Carrier for a stabilised camera, hung on dampers under a drone's nose. Datum: the camera's vertical turning axis; −y points forward; mm.
1. Above: four dampers with 5 mm necks, at (±23.5,±17).
2. Below: a motor 28 in diameter on the axis, with M2 threads at (±8,0). Its leads come up through the middle in a rubber sleeve, 9 outside.
3. A fixed stop for the turning bracket is needed below, centred at (0,−17.5): round, 5.5 wide and 3 high.
4. On top: a controller box, 34 × 20 and 8 g, taped down with its centre at (0,34).
5. The hanging camera and motors weigh 0.12 kg.
6. Room: x ±40, y −34 to 54.
7. Light rain; 150 a year.

All the neighbours sit on the two faces of a plane, so a flat laser-cut sheet is enough. It is 2 mm 6061-T6, anodised, 61 mm wide and 72 mm long.

The plate is not centred on the turning axis. It reaches 24 mm forward and 48 mm back, because the controller box needs room behind the dampers and nothing does in front.

For the stop I use the head of an M3 cap screw, 5.5 mm wide and 3 mm high, through a 3.4 mm hole at y −17.5. It clears the motor by 0.75 mm and saves a separate lug.

Two 2.4 mm holes take the motor's screws. The leads pass through a 9 mm hole that the rubber sleeve lines, so they don't rub on a cut edge. The damper necks snap into 5 mm holes.

CAD program (CadQuery, mm):

```python
"""Gimbal plate."""

import cadquery as cq

CLEAR = {2: 2.4, 3: 3.4, 4: 4.5, 5: 5.5}
SMALL_CORNER = 6
DAMPER_HOLE = 5
THIN_T = 2
GIMBAL_PLATE = (61, 72)
GIMBAL_SHIFT = 12
GIMBAL_DAMPERS = (47, 34)
DRIVE_BOLT_R = 8
YAW_HOLE = 9
STOP_SCREW_R = 17.5

DRIVE_HOLES = [(DRIVE_BOLT_R, 0), (-DRIVE_BOLT_R, 0)]

result = (
    cq.Workplane("XY")
    .center(0, GIMBAL_SHIFT)
    .box(*GIMBAL_PLATE, THIN_T, centered=(True, True, False))
    .edges("|Z")
    .fillet(SMALL_CORNER)
    .faces(">Z")
    .workplane(origin=(0, 0, 0))
    .rarray(*GIMBAL_DAMPERS, 2, 2)
    .hole(DAMPER_HOLE)
    .pushPoints(DRIVE_HOLES)
    .hole(CLEAR[2])
    .pushPoints([(0, 0)])
    .hole(YAW_HOLE)
    .pushPoints([(0, -STOP_SCREW_R)])
    .hole(CLEAR[3])
)
```
